A 20 mm copper stem slides 2.5 mm in and out of a vacuum bottle through a thin bellows, and this part, on the air side, guides it. Measure inwards from the seat face on the bottle's steel end ring. The ring has a 24 mm bore, chamfered 0.5 mm at the seat, and outside the seat a recess 37.5 mm wide and 5 mm deep. It has four M3 tapped holes on a 30 mm circle, at 45 degrees to the stem's two opposed keyways. These are 4 mm wide and 1.4 mm deep, and stay full depth up to 17.5 mm when the stem is fully out. The bellows' bore is 26 mm. Twist must stay under 1 degree. A 25.8 mm shoulder on the stem, at 33 mm when closed, must be stopped after 2.5 mm against up to 150 N. The stem runs warm; 12,000 parts a year.

One moulding can guide, key and stop the stem. Glass-filled flame-retardant PBT slides on copper and holds its size when warm.

The inner end lies 30.5 mm from the seat, so the shoulder meets it after 2.5 mm. The flange, 37 × 3 mm, takes the load through four M3 screws, and a 23.9 mm spigot centres the bush in the ring. Beyond that the outside tapers by 1 degree.

A long bore needs draft, yet must fit at both ends. So I split it into quarters: two opposite ones are drafted from one end, two from the other. Each end then keeps a true land 3 mm long on two quarters, with a 20.2 mm bore. The price is slightly more sideways play towards the drafted quarters.

The keys are 3.8 mm wide and end 17 mm from the seat, within the keyways at full travel. They bear after about 0.6 degrees.

The part in build123d (millimetres):

```python
"""Guide bush. Screwed to the end ring. Its keys keep the bellows from twisting, and its top end stops the stem's shoulder.

z = 0 is the flange's outer face and +z points into the bottle; the seat face is at z = 3.
"""

from math import radians, tan
from build123d import *

STROKE = 2.5  # the stem's travel from closed to the stop
DRAFT, BORE_DRAFT = 1, 0.5  # degrees, on the mouldings
END_BORE = 24
END_H = 12
RECESS_H = 5
STEM_D = 20
MOVING_OUT = 12
KEYWAY_W = 4
KEYWAY_DEPTH = 1.4
BELLOWS_L = 28
CUFF_L = 2  # each plain end of the bellows is brazed round a neck, on the end ring and on the stem
SEAT_PLAY, SEAT_L, GUIDE_PLAY, GUIDE_LAND = 0.1, 2.5, 0.2, 3
GUIDE_FLANGE_D, GUIDE_FLANGE_T, GUIDE_FILLET = 37, 3, 0.5
KEY_L, KEY_PLAY = 20, 0.2  # the keys bear after 0.6 degrees of twist
GUIDE_SCREWS, GUIDE_CIRCLE, GUIDE_HOLE_D = 4, 30, 3.2  # ISO 273 fine clearance for M3
GUIDE_D = END_BORE - SEAT_PLAY
GUIDE_PLACES = PolarLocations(GUIDE_CIRCLE / 2, GUIDE_SCREWS, 45).locations
Z_STEM = 58.4
Z_BOTTLE = Z_STEM + MOVING_OUT
Z_GUIDE = Z_BOTTLE + RECESS_H - GUIDE_FLANGE_T
Z_BELLOWS = Z_BOTTLE + END_H
Z_NECK = Z_BELLOWS + BELLOWS_L - CUFF_L
GUIDE_L = Z_NECK - STROKE - Z_GUIDE


def turned(outline, radii=()):
    """Revolves an (r, z) outline about z; radii lists (corner, radius)."""
    with BuildPart() as body:
        with BuildSketch(Plane.XZ) as section:
            Polygon(*outline, align=None)
            for corner, radius in radii:
                fillet(section.vertices().sort_by_distance(outline[corner])[0], radius)
        revolve(axis=Axis.Z)
    return body.part


def guide_outside():
    r, flange, seat = GUIDE_D / 2, GUIDE_FLANGE_D / 2, GUIDE_FLANGE_T + SEAT_L
    return turned([(0, 0), (flange, 0), (flange, GUIDE_FLANGE_T), (r, GUIDE_FLANGE_T), (r, seat),
                   (r - (GUIDE_L - seat) * tan(radians(DRAFT)), GUIDE_L), (0, GUIDE_L)], [(3, GUIDE_FILLET)])


bore = (STEM_D + GUIDE_PLAY) / 2
wide = bore + (GUIDE_L - GUIDE_LAND) * tan(radians(BORE_DRAFT))
low_land = [(bore, 0), (bore, GUIDE_LAND), (wide, GUIDE_L)]
high_land = [(wide, 0), (bore, GUIDE_L - GUIDE_LAND), (bore, GUIDE_L)]
with BuildPart() as guide:
    add(guide_outside())
    for quarter, wall in enumerate(2 * [low_land, high_land]):  # drafted in turn, so that both ends have true lands
        with BuildSketch(Plane.XZ.rotated((0, 0, 90 * quarter - 45))):
            Polygon((0, 0), *wall, (0, GUIDE_L), align=None)
        revolve(axis=Axis.Z, revolution_arc=90, mode=Mode.SUBTRACT)
    with Locations(*GUIDE_PLACES):
        Hole(GUIDE_HOLE_D / 2)
    with BuildSketch(Plane.XY.offset(GUIDE_LAND)) as keys, GridLocations(2 * bore, 0, 2, 1):
        Rectangle(2 * KEYWAY_DEPTH - KEY_PLAY, KEYWAY_W - KEY_PLAY)
    extrude(amount=-GUIDE_LAND)
    extrude(keys.sketch, KEY_L - GUIDE_LAND, taper=BORE_DRAFT)

result = guide.part
```
